Design the top panel of a model yacht's jib. Measured back from the forestay and up along it, the sail ends at 716 mm and its front edge lies 0.5 mm behind the stay, under a folded tape that ends at 674; a halyard of 0.5 mm pulls at a 2 mm eyelet with a 4.5 mm flange, 7.5 mm back and 708 up, which is set through the panel and a taped-on corner patch of the same cloth, 40 mm in radius. The panel below is taped on along a seam that starts at 488 mm on the stay and rises 9 degrees toward the rear edge, which it meets about 83 mm back. The wind presses with some 16 Pa from either side, the sail gets wet and sunned, and 60 are made a year.

The wind's load is tiny here, so the halyard's corner sets the shape. A sharp point would leave no cloth round the eyelet. I cut the head off square at 12.5 mm wide, which puts 5 mm or more between the eyelet's middle and every edge.

From there the panel widens to about 83 mm at the seam. Its rear edge is part of the sail's long outward curve. The lower edge is straight and stands 3 mm past the seam's line for a 6 mm lap; the rounded edge that gives the sail its belly belongs to the panel below.

The material is coated ripstop polyester, 0.1 mm thick and 50 g/m²: light, since weight this high heels the boat, and limp enough to fill on both tacks. It is cut flat, to the unrolled outline of the solid, which is about 13 mm wide at the head. Taped at an even lap to the rounded edge below, it draws into a belly. The program's radius of 330 mm is the curve in which the wind lays the sail; it is no form to tape on, since flat panels pressed to a cylinder take no belly.

CAD program (CadQuery, mm):

```python
"""Jib head panel, drawn as the wind lays it; it is cut flat. x runs back from the forestay, and z up along it from its eye on the jib boom."""

from math import atan2, degrees, radians, sqrt, tan
import cadquery as cq

LENGTH = 650
DECK_T = 0.5
BED = 0.19
CROWN = [(284, 54, -1), (312, 56, 4.5), (342, 65, 8.5), (400, 60, 11), (480, 47, 9.5), (560, 28, 5.5), (600, 17, 2.5), (632, 7, -0.8)]
CROWN_FOOT = -2
DECK_TOP = BED + DECK_T
EYE_WIRE = 1.2
EYE_R = 2.2
JIB_EYE_X = 531
JIB_EYE_RISE = 0.8
SNAP_WIRE = 0.6
SNAP_L = 10
MAST_X = 342
MAST_TOP = 1088
HOUNDS_Z = 896
FORESTAY_EYE = (6.5, -2)
BAND_EYE = 5
JIB_BANDS = {"stay": -49, "tack": -40, "clew": 160}
SWIVEL_R, SWIVEL_WIRE, SWIVEL_L = 1.5, 0.9, 7
CLOTH = 0.1
SEAM = 6
TIE_REACH = 10
EYELET_D = 2
JIB_CAMBER, JIB_LUFF, JIB_HEAD_W, JIB_ROACH, JIB_SEAMS, JIB_SEAM_SLANT = 330, 716, 13, 7, (244, 488), 9


def crown(lift):
    """The solid under the foredeck's crown."""
    def arch(x, half, height):
        left, right = cq.Vector(x, -half, CROWN_FOOT + lift), cq.Vector(x, half, CROWN_FOOT + lift)
        top = cq.Edge.makeSpline([left, cq.Vector(x, 0, height + lift), right], parameters=[0, 1, 2])
        return cq.Wire.assembleEdges([top, cq.Edge.makeLine(right, left)])
    return cq.Solid.makeLoft([arch(*row) for row in CROWN])


def deck_height(x, y=0):
    plumb = cq.Edge.makeLine(cq.Vector(x, y, -100), cq.Vector(x, y, 100))
    return max(v.Z for v in plumb.intersect(crown(DECK_TOP)).Vertices())


def spot(place, *point):
    return cq.Vector(*(place * cq.Location(cq.Vector(*point))).toTuple()[0])


TIE_RISE = BAND_EYE + TIE_REACH  # from a boom's axis to the eye of a sail's corner
JIB_EYE_Z = round(deck_height(JIB_EYE_X), 1) + JIB_EYE_RISE
JIB_FOOT = cq.Vector(JIB_EYE_X, 0, JIB_EYE_Z)
JIB_TOP = cq.Vector(MAST_X + FORESTAY_EYE[0], 0, HOUNDS_Z + FORESTAY_EYE[1])
JIB_AXIS = (JIB_TOP - JIB_FOOT).normalized()
SWIVEL = EYE_R - EYE_WIRE / 2 - SWIVEL_WIRE / 2 + SWIVEL_R - 0.02  # from JIB_FOOT, along JIB_AXIS
SWIVEL_SNAP_Z = SWIVEL_L + SWIVEL_R - SWIVEL_WIRE / 2 - SNAP_WIRE / 2 - 0.02  # the snap's lowest point, from SWIVEL
JIB_PIVOT = JIB_FOOT + JIB_AXIS * (SWIVEL + SWIVEL_SNAP_Z + SNAP_L + 0.2) + cq.Vector(0, 0, BAND_EYE)
JIB_SPAR = cq.Location(JIB_PIVOT, cq.Vector(0, 0, 1), 180)  # amidships: x aft along the boom
STAY_FOOT = cq.Vector(JIB_BANDS["stay"], 0, BAND_EYE)  # in JIB_SPAR
STAY_TOP = spot(JIB_SPAR.inverse, *JIB_TOP.toTuple())
JIB_RAKE = degrees(atan2(STAY_TOP.x - STAY_FOOT.x, STAY_TOP.z - STAY_FOOT.z))
JIB_CLOTH = cq.Location(STAY_FOOT, cq.Vector(0, 1, 0), JIB_RAKE)  # in JIB_SPAR: z up the forestay
JIB_CORNERS = [spot(JIB_CLOTH.inverse, JIB_BANDS[corner], 0, TIE_RISE - lean) for corner, lean in (("tack", 0.2), ("clew", 0))]
JIB_HEAD_EYE = (7.5, JIB_LUFF - 8)


def camber_centre(chord, radius):
    luff, clew = chord
    return (luff + clew) / 2, sqrt(radius ** 2 - ((clew - luff) / 2) ** 2)


def jib_points():
    tack, clew = JIB_CORNERS
    return (0.5, tack.z - 7), (clew.x + 7, clew.z - 4), (JIB_HEAD_W, JIB_LUFF), (0.5, JIB_LUFF)


tack, clew, peak, head = jib_points()
outline = (
    cq.Workplane("XZ")
    .moveTo(*clew)
    .sagittaArc(peak, -JIB_ROACH)
    .lineTo(*head)
    .lineTo(*tack)
    .close()
    .moveTo(*JIB_HEAD_EYE)
    .circle(EYELET_D / 2)
    .extrude(60, both=True)
)

low, rise = JIB_SEAMS[-1] - SEAM / 2, LENGTH * tan(radians(JIB_SEAM_SLANT))
region = (
    cq.Workplane("XZ")
    .polyline([(0, low), (LENGTH + 1, low + rise), (LENGTH + 1, MAST_TOP), (0, MAST_TOP)])
    .close()
    .extrude(70, both=True)
)

camber = (
    cq.Workplane("XY", origin=(*camber_centre((0, JIB_CORNERS[1].x), JIB_CAMBER), -10))
    .circle(JIB_CAMBER + CLOTH)
    .circle(JIB_CAMBER)
    .extrude(MAST_TOP)
)

result = outline.intersect(region).intersect(camber)
```
